- Job: outer side of a small robot's left track. It holds the outer ends of the axles and keeps the rubber band in line.
- Datum: drive axle at the inner plate's outer face; x rearward, z up, y outward, mm. Floor at z -32.
- Drive wheel: its 4 mm bearing bore, y 10.2 to 14.2, needs an M4 stub on the axle. The wheel ends at y 14.6.
- M4 screws from the inner plate end at y 25.7: idler (-89, -5), ties (-30.6, 17) and (-28.3, -20.6). The idler's stack ends at y 18.4. Washers are 9 mm.
- Band: 5.7 mm cord, centre y 8.6; its lower run lies on the floor.
- Two 8 mm screw heads, at (-58.5, 9.5) and (-42.9, 13.1), must stay reachable by screwdriver.
- Loads: band pull of 12 N per axle, shared with the inner side; 25 N per wheel from a hand pressing down.
- 100 needed yearly, for indoor use.

The idler's stack fixes the inner face at y 18.4. Two 6 mm posts of that length stop on the inner plate, so the nuts cannot pull the plate inward at its lower edge.

The posts pass 0.4 mm above the band's lower run. A lug under each stands 0.4 mm beside the cord and ends 2.8 mm over the floor. Together they keep the band from rising or bowing outward without a road wheel. Inward, only the wheels' grooves hold it.

The plate is 3 mm PETG, printed with the show face on the bed and the posts upright. Only the lug tips need support.

Round windows open it at both axles. One tapered spoke reaches each axle and ends 9.4 mm across, enough for a 9 mm washer. The middle window gives a screwdriver access to both screw heads. All four M4 holes are drilled to 4.1 mm, so the axles stay in line.

CAD program (CadQuery, mm):

```python
"""Outer plate left. Drawn from outside: x runs rearward from the drive axle, y up from the floor and z outward from the face toward the wheels. In the brief's datum the floor is z -32 and that face is y 18.4."""

from math import acos, atan2, cos, degrees, hypot, radians, sin
import cadquery as cq

def polar(start, length, angle):
    """The point that lies a length from start, at an angle."""
    return (start[0] + length * cos(radians(angle)), start[1] + length * sin(radians(angle)))


M4_FITTED = 4.1
WASHER_T = 0.8
NUT_T = 2
SLEEVE_LENGTH = 14
LEAD_IN = 0.4
EDGE = 0.3
CORD = 5.7  # O-ring 100 x 5.7, stretched 4 %
DRIVE_OVER_BAND, IDLER_OVER_BAND = 64, 54
WHEELBASE = 89
DRIVE_AXLE, IDLER_AXLE = (0, DRIVE_OVER_BAND / 2), (-WHEELBASE, IDLER_OVER_BAND / 2)
WHEEL_W = 12
END_PLAY = 0.4
HULL_IN, WALL_T, STANDOFF, PLATE_T = 35.5, 2, 5.5, 3
HULL_OUT = HULL_IN + WALL_T
INNER_IN = HULL_OUT + STANDOFF
INNER_OUT = INNER_IN + PLATE_T
SLEEVE_IN = INNER_OUT + WASHER_T
SLEEVE_OUT = SLEEVE_IN + SLEEVE_LENGTH
WHEEL_OUT = SLEEVE_OUT - END_PLAY / 2
WHEEL_IN = WHEEL_OUT - WHEEL_W
BAND_Y = WHEEL_IN + WHEEL_W / 2
OUTER_IN = SLEEVE_OUT + 2 * WASHER_T + NUT_T
PLATE_REAR_R, PLATE_FRONT_R = 25.5, 21
WINDOW_REAR_R, WINDOW_FRONT_R = 21, 16
SPOKE_ANGLE, SPOKE_TAPER, SPOKE_TIP_R = 224, 13, 4.7
MID_WINDOW = [(-72, 24.3), (-35.3, 40.8), (-36.3, 50.2), (-78, 45.6)]
MID_WINDOW_ARC_R, MID_WINDOW_CORNER_R = 23.3, 3.5
TIE_RADIUS, TIE_ANGLES = 35, (151, 216)
TIES = [polar(DRIVE_AXLE, TIE_RADIUS, a) for a in TIE_ANGLES]
LONG_BOLTS = [IDLER_AXLE, *TIES]
GUIDE_XS, GUIDE_D, GUIDE_LOW, GUIDE_GAP = (-63.5, -37.5), 6, 2.8, 0.4  # lugs beside the band's lower run


def two_circles(a, a_r, b, b_r):
    """The outline that a string makes round two circles."""
    way = degrees(atan2(b[1] - a[1], b[0] - a[0]))
    spread = degrees(acos((a_r - b_r) / hypot(b[0] - a[0], b[1] - a[1])))
    a1, a2, b1, b2 = (polar(c, r, way + s * spread) for c, r in ((a, a_r), (b, b_r)) for s in (1, -1))
    return (
        cq.Workplane("XY")
        .moveTo(*a1)
        .threePointArc(polar(a, a_r, way + 180), a2)
        .lineTo(*b2)
        .threePointArc(polar(b, b_r, way), b1)
        .close()
    )


post_z = CORD + GUIDE_GAP + GUIDE_D / 2
plate = (
    two_circles(DRIVE_AXLE, PLATE_REAR_R, IDLER_AXLE, PLATE_FRONT_R)
    .extrude(PLATE_T)
    .faces(">Z")
    .edges()
    .chamfer(EDGE)
    .faces(">Z")
    .workplane(origin=(0, 0, 0))
    .pushPoints([DRIVE_AXLE, *LONG_BOLTS])
    .hole(M4_FITTED)
    .edges(cq.selectors.RadiusNthSelector(0))
    .chamfer(EDGE)
)

mid_window = (
    cq.Workplane("XY")
    .polyline(MID_WINDOW)
    .close()
    .extrude(PLATE_T)
    .edges("|Z")
    .filter(lambda e: e.Center().x > -40)
    .fillet(MID_WINDOW_CORNER_R)
    .cut(cq.Workplane("XY").moveTo(*IDLER_AXLE).circle(MID_WINDOW_ARC_R).extrude(PLATE_T))
)
plate = plate.cut(mid_window)
for axle, radius in ((DRIVE_AXLE, WINDOW_REAR_R), (IDLER_AXLE, WINDOW_FRONT_R)):
    root_r = SPOKE_TIP_R + radius * sin(radians(SPOKE_TAPER))
    spoke = two_circles(polar(axle, radius, SPOKE_ANGLE), root_r, axle, SPOKE_TIP_R).extrude(PLATE_T)
    plate = plate.cut(cq.Workplane("XY").moveTo(*axle).circle(radius).extrude(PLATE_T).cut(spoke))

# each guide has a lug beside the band, and a post over it that stops on the inner plate
for x in GUIDE_XS:
    lug = two_circles((x, post_z), GUIDE_D / 2, (x, GUIDE_LOW + GUIDE_D / 3), GUIDE_D / 3).extrude(
        BAND_Y + CORD / 2 + GUIDE_GAP - OUTER_IN
    )
    post = (
        cq.Workplane("XY")
        .moveTo(x, post_z)
        .circle(GUIDE_D / 2)
        .extrude(INNER_OUT - OUTER_IN)
        .faces("<Z")
        .edges()
        .chamfer(LEAD_IN)
    )
    plate = plate.union(lug).union(post)

result = plate
```
